- Carries the rubber-jacketed buffer that ends the folding motion of a robot arm's elbow.
- Datum: elbow axis, on the floor inside the upper arm; Z up from that floor.
- Screws come up through the floor at (±20, 19.5) and (±20, 37): M4, entering by 8.5 mm.
- The buffer is 12 mm across with an M5 stud 8 mm long. It stands at (27.2, 27.2), on a seat at Z 20.
- Round the axis is a fixed boss, 44 mm across and 12 mm high. Above it, from Z 13, turns a reducer body 63 mm across. With it turns the dog that meets the buffer: from Z 21 up, between radii of 31.7 and 39.3 mm.
- The arm's cover has an inside radius of 45 mm about (-6, 11) up to Z 20, and of 44 mm above.
- The elbow drive can push with 50 N m, which is 1.3 kN on the buffer, along the circle, about 4.5 mm above its seat.
- 20 a year.

The push of 1.3 kN has to get from a buffer 20 mm up into the floor, in the crescent between reducer and cover. A block milled from 25 mm 6061 plate fills that room. It has two levels.

- Up to Z 12 it reaches in to a radius of 22.5 mm, close round the boss. That gives the inner screws their thread and widens the foot.
- Above that it keeps to a radius of 32.5 mm, 1 mm off the reducer's body.

Beside the buffer, the outside follows the cover at 1.5 mm. Shared over four M4 screws, the push is about 325 N of shear each; its height and offset add tension and twist, so the joint is to be tested. Their threads are 10 mm deep, as is the M5 thread for the buffer.

The foot's top lies 1 mm below the underside of the reducer's body, which turns over it.

CAD program (build123d, mm):

```python
"""Stop block. The origin is on the elbow axis, 33 mm below the arm's floor: Z 0 of the brief is Z 33 here."""

import math
from collections import namedtuple
from build123d import *

UPPER_ARM_L = 220
BEND_RANGE = (-130, 5)  # the forearm from straight; the wrist would meet the shoulder end of the upper arm at -136.5
FLIP = Rot(180, 0, 0)


def polar(r, angle, centre=(0, 0)):
    return (centre[0] + r * math.cos(math.radians(angle)), centre[1] + r * math.sin(math.radians(angle)))


def swung(point, angle):
    return polar(point[1], angle + 90, polar(point[0], angle))


def grid(xs, ys, centre=(0, 0)):
    return [(centre[0] + x, centre[1] + y) for x in xs for y in ys]


def on_top(points, z):
    """Places on a face that looks along +Z."""
    return [Pos(x, y, z) for x, y in points]


def under(points, z):
    """Places on a face that looks along -Z."""
    return [Pos(x, y, z) * FLIP for x, y in points]


def sunk(places, depth):
    return [place * Pos(0, 0, -depth) for place in places]


PITCH = {2.5: 0.45, 3: 0.5, 4: 0.7, 5: 0.8, 6: 1.0}
RUN_OUT = 3  # pitches of drilled hole under a blind thread
DRILL_POINT = 140
WALL = 3
Bolts = namedtuple("Bolts", "circle count m first")
Gear = namedtuple("Gear", "flange_d flange_t body_d body_l spigot_d spigot_l boss_d boss_l cup_d input_d case output")
ELBOW_GEAR = Gear(79, 8, 63, 26, 48, 2, 38, 3, 41, 8, Bolts(71, 12, 4, 0), Bolts(27, 6, 5, 0))  # size 17, tapped flange
SMALL_BUFFER_D = 12
BUFFER_THREAD = 10
OVERRUN, ELBOW_OVERRUN = 4, 3  # degrees from the end of a range to its buffer


def buffer_angles(travel, angle, touch, overrun=OVERRUN):
    """Where the two buffers stand, so that a pin or dog meets them just past each end of its travel."""
    return [round(angle + travel[0] - overrun - touch), round(angle + travel[1] + overrun + touch)]


def gear_depth(gear):
    """From the flange's seat to the output face."""
    return gear.body_l + gear.boss_l


PILOT_DEEP = 2  # of each output face in its link
ARM_MID = 11
ARM_HALF = 47
ARM_HEAD = 214
ARM_FLOOR = 33
ARM_RIB_TOP = 53
ELBOW_BOSS_R = 22
BLOCK_SCREWS = grid([-20, 20], [19.5, 37])  # from the elbow
FORE_FACE = 72
ELBOW_FACE = FORE_FACE - gear_depth(ELBOW_GEAR)
DOG_LUG = 10.8
ELBOW_BUFFER_R = 38.5
DOG_ANGLE = 195
ELBOW_BUFFER_ANGLES = buffer_angles(BEND_RANGE, DOG_ANGLE, math.degrees(math.asin((DOG_LUG + SMALL_BUFFER_D) / (2 * ELBOW_BUFFER_R))), ELBOW_OVERRUN)
BLOCK_BUFFER = polar(ELBOW_BUFFER_R, ELBOW_BUFFER_ANGLES[0])
GEAR_ROOM = ELBOW_GEAR.body_d / 2 + 1
BLOCK_INNER_R = ELBOW_BOSS_R + 0.5
BLOCK_START, BLOCK_REAR, BLOCK_FOOT_TOP, BLOCK_THREAD = 28, 44, ELBOW_FACE + PILOT_DEEP, 10
BLOCK_END, BLOCK_END_R, BLOCK_END_OUT = 135, 48.5, 8


def slab(sketch, z0, z1, mode=Mode.ADD):
    extrude(Pos(0, 0, z0) * sketch, z1 - z0, dir=(0, 0, 1), mode=mode)


def holes(places, d, depth):
    with Locations(*places):
        Cylinder(d / 2, depth, align=(Align.CENTER, Align.CENTER, Align.MAX), mode=Mode.SUBTRACT)


def point_length(d):
    return d / 2 / math.tan(math.radians(DRILL_POINT / 2))


def blind_holes(places, d, depth):
    holes(places, d, depth)
    with Locations(*sunk(places, depth)):
        Cone(0, d / 2, point_length(d), align=(Align.CENTER, Align.CENTER, Align.MAX), mode=Mode.SUBTRACT)


def tap_drill(m, pitch=None):
    return round(m - (pitch or PITCH[m]), 2)


def blind_threads(places, m, depth):
    holes(places, m, depth)
    blind_holes(places, tap_drill(m), depth + RUN_OUT * PITCH[m])


def disc(r, at=(0, 0), mode=Mode.ADD):
    with Locations(at):
        Circle(r, mode=mode)


def block_outline(inner_r):
    corner = swung((BLOCK_END_R, BLOCK_END_OUT), BLOCK_END)
    with BuildSketch() as s:
        Polygon((0, 0), polar(2 * ARM_HALF, BLOCK_START), (corner[0] + BLOCK_REAR - corner[1], BLOCK_REAR), corner, swung((0, BLOCK_END_OUT), BLOCK_END), align=None)
        disc(ARM_HALF - WALL - 0.5, (ARM_HEAD - UPPER_ARM_L, ARM_MID), Mode.INTERSECT)
        disc(inner_r, mode=Mode.SUBTRACT)
    return s.sketch


with BuildPart() as p:
    slab(block_outline(BLOCK_INNER_R), ARM_FLOOR, BLOCK_FOOT_TOP)
    slab(block_outline(GEAR_ROOM), BLOCK_FOOT_TOP, ARM_RIB_TOP)
    blind_threads(under(BLOCK_SCREWS, ARM_FLOOR), 4, BLOCK_THREAD)
    blind_threads(on_top([BLOCK_BUFFER], ARM_RIB_TOP), 5, BUFFER_THREAD)

result = p.part
```
